Two of these guide the ground 6.47 mm spindle of a micrometer, which slides and turns by hand in an oily, dusty shop; play should stay within a few hundredths of a millimetre. Both sit in one 9 H7 hole reamed through a steel frame, where 19 mm of length is free for the pair and a loose 5 mm ring between them. A light coil spring, 7.4 mm inside and 8.4 mm outside, bears on the end of the rear one. That makes 60,000 a year.

Brass runs well on a ground steel spindle and turns quickly from bar, so C360 suits 60,000 pieces. The outside is 9.04 mm h7, which is 0.010 to 0.040 mm tight in the H7 hole.

Pressing in closes the bore by about 0.02 mm. It is therefore reamed to 6.51 mm H6 and ends near 6.49 mm, with 0.02 mm of nominal play on the spindle. Outside and bore are cut in one chucking, so they share an axis.

Each bush is 6.5 mm long; two of them and the 5 mm ring take 18 mm of the 19 mm. Both ends have the same 0.3 mm chamfers, so a bush can go in either way round. Between the chamfers the end face runs from 7.1 to 8.4 mm, which carries the whole width of the spring.

CAD program (CadQuery, mm):

```python
"""Guide bush."""

import cadquery as cq

FACE_D = 6.5
BUSH_SEAT = 9
BUSH_TIGHT = 0.04
BUSH_L = 6.5
BUSH_BORE = FACE_D + 0.01

result = (
    cq.Workplane("XY")
    .circle((BUSH_SEAT + BUSH_TIGHT) / 2)
    .circle(BUSH_BORE / 2)
    .extrude(BUSH_L)
    .edges("%CIRCLE")
    .chamfer(0.3)
)
```
